- Job: the only frame of a small two-wheeled solar robot. It stands upright between the wheels, which leave 10.2 mm to each side of its middle. 50 a year, for dry use.
- Datum: axle centre; x rearward, y up, mm.
- Bearing tube, 3.175 across, at (0, 0). Belts of other lengths should also be usable.
- Motor, 30.5 across, passes through at (61, 9). Its 0.6 steel plate takes 1.6 × 3.5 tapping screws at (81.7, 6.8), (65.8, −8.5) and (45, 20.5).
- A capacitor, 16 across, lies on top from x = 47.8 to 68.8, axis at y = 37.2. A 2.5 wide, 1 thick cable tie holds it at x = 54.
- Tail arm: a 1.5 rod at (90.5, −4.5). Its web's front face is at x = 94.2, with a slot 3.3 wide and 2.55 high centred at y = −8.7.
- Load: 2 N sideways at a wheel's rim, 44.5 from the axle.

Laser-cut 3 mm plywood is light, glues well and needs no tooling. A laser's cut tapers, so the small holes are drilled in a jig.

The rim push puts 89 N·mm into the bearing hole: 6 × 89 / (3.175 × 3²) = 19 MPa on the wood, which it bears.

The motor opening is 32.2 mm, set slightly off the motor's centre, and clears the can by at least 0.3 mm. The ring of wood round it is 2.6 mm at its thinnest, above and behind the motor. A notch in the opening's roof locates the tie and leaves 3.6 mm of wood under the capacitor's flat seat.

Eight axle holes at 5.5 mm pitch suit other belts. The screws enter the wood by 2.9 mm, so they don't break through a full 3 mm sheet; from a thin one of 2.7 mm their tips stand out by 0.2 mm, where they touch nothing. Their pilots are 1.1 mm.

At the rear, a heel meets the arm's web and a 2.4 mm high tenon enters its slot, so the arm can't swing. The rod is pressed into a 1.45 mm hole, one of a column of six.

The model, in FreeCAD:

```python
"""Body plate."""

import FreeCAD as App
import Part
from FreeCAD import Vector
from math import asin, atan2, cos, degrees, hypot, radians, sin


def polar(r, angle, centre=(0, 0)):
    return (centre[0] + r * cos(radians(angle)), centre[1] + r * sin(radians(angle)))


def tangent(a, ra, b, rb):
    """Ends of the line that touches circles a and b on the left of the way from a to b."""
    heading = degrees(atan2(b[1] - a[1], b[0] - a[0]))
    normal = heading + 90 - degrees(asin((ra - rb) / hypot(b[0] - a[0], b[1] - a[1])))
    return polar(ra, normal, a), polar(rb, normal, b)


PLY = 3
NOSE_AT, NOSE_R = -24.5, 11
HUMP_AT, HUMP_R = (57.5, 4.5), 24.7
BODY_TOP, SEAT_FROM = HUMP_AT[1] + HUMP_R, 48  # flat seat for the front capacitor, to both sides of its tie
REAR_EDGE, REAR_TOP, CORNER_R = 92.3, 4.3, 5
AXLE_HOLES, AXLE_HOLE_PITCH, AXLE_HOLE_USED, AXLE_HOLE_D = 8, 5.5, 3, 3.2
OPENING_AT, OPENING_D = (60.8, 9.5), 32.2  # the motor hangs low in it, 0.3 clear at the least
ROD_HOLES, ROD_HOLE_PITCH, ROD_HOLE_USED = 6, 2.3, 3
ROD_AT = (90.5, -4.5)
ROD_HOLE_D, SCREW_PILOT = 1.45, 1.1
MOTOR_AT = (61, 9)
REAR_EAR, LOWER_EAR = (20.7, -2.2), (4.8, -17.5)
FRONT_EAR = (-16, 11.5)
HUB_LEAD_IN = 0.3
ARM_T = 0.6
ARM_BACK = 94.8
HEEL_TOP, TENON_AT, TENON_H, TENON_L = -1.8, -4.2, 2.4, 1.2
TIE_AT = 54
TIE_T = 1
TIE_SEAT, TIE_NOTCH_W = 25.6, 3  # roof of the notch in the motor opening
AXLE_HOLE_PLACES = [((k - AXLE_HOLE_USED) * AXLE_HOLE_PITCH, 0) for k in range(AXLE_HOLES)]
ROD_HOLE_PLACES = [(ROD_AT[0], ROD_AT[1] + (ROD_HOLE_USED - k) * ROD_HOLE_PITCH) for k in range(ROD_HOLES)]
EARS = (REAR_EAR, LOWER_EAR, FRONT_EAR)
PILOT_PLACES = [(MOTOR_AT[0] + x, MOTOR_AT[1] + y) for x, y in EARS]


def polyline(*points):
    return Part.makePolygon([Vector(x, y, 0) for x, y in points]).Edges


def arc(*points):
    return Part.Arc(*[Vector(x, y, 0) for x, y in points]).toShape()


def hole(d, place):
    return Part.makeCylinder(d / 2, PLY + 2, Vector(place[0], place[1], -1))


nose, heel = (NOSE_AT, 0), ARM_BACK - ARM_T
seat, crest, corner = (SEAT_FROM, BODY_TOP), (HUMP_AT[0], BODY_TOP), (REAR_EDGE, REAR_TOP)
on_nose = tangent(nose, NOSE_R, seat, 0)[0]
hump_rear = tangent(HUMP_AT, HUMP_R, corner, 0)[0]
hump_end = degrees(atan2(hump_rear[1] - HUMP_AT[1], hump_rear[0] - HUMP_AT[0]))
hump_mid = polar(HUMP_R, (90 + hump_end) / 2, HUMP_AT)

# heel and tenon for the tail arm
heel_top = ROD_AT[1] + HEEL_TOP
tenon_low = ROD_AT[1] + TENON_AT - TENON_H / 2
tenon_top = tenon_low + TENON_H
tip = heel + TENON_L
tail = [
    (REAR_EDGE, heel_top),
    (heel, heel_top),
    (heel, tenon_top),
    (tip - HUB_LEAD_IN, tenon_top),
    (tip, tenon_top - HUB_LEAD_IN),
    (tip, tenon_low + HUB_LEAD_IN),
    (tip - HUB_LEAD_IN, tenon_low),
    (heel, tenon_low),
    (heel, -NOSE_R),
]

outline = Part.Wire(
    polyline(hump_rear, corner, *tail, (NOSE_AT, -NOSE_R))
    + [arc((NOSE_AT, -NOSE_R), (NOSE_AT - NOSE_R, 0), on_nose)]
    + polyline(on_nose, seat, crest)
    + [arc(crest, hump_mid, hump_rear)]
)
plate = Part.Face(outline).extrude(Vector(0, 0, PLY))
rounded = [
    e for e in plate.Edges
    if any(e.CenterOfMass.distanceToPoint(Vector(x, y, PLY / 2)) < 0.01 for x, y in (seat, corner))
]
plate = plate.makeFillet(CORNER_R, rounded)

plate = plate.cut(hole(OPENING_D, OPENING_AT))
# notch for the cable tie
plate = plate.cut(Part.makeBox(
    TIE_NOTCH_W, 4 * TIE_T, PLY + 2,
    Vector(TIE_AT - TIE_NOTCH_W / 2, TIE_SEAT - 4 * TIE_T, -1),
))

holes = [hole(AXLE_HOLE_D, p) for p in AXLE_HOLE_PLACES]  # a choice of holes suits belts of other lengths
holes += [hole(ROD_HOLE_D, p) for p in ROD_HOLE_PLACES]
holes += [hole(SCREW_PILOT, p) for p in PILOT_PLACES]
plate = plate.cut(holes)

result = plate
Part.show(result)
```
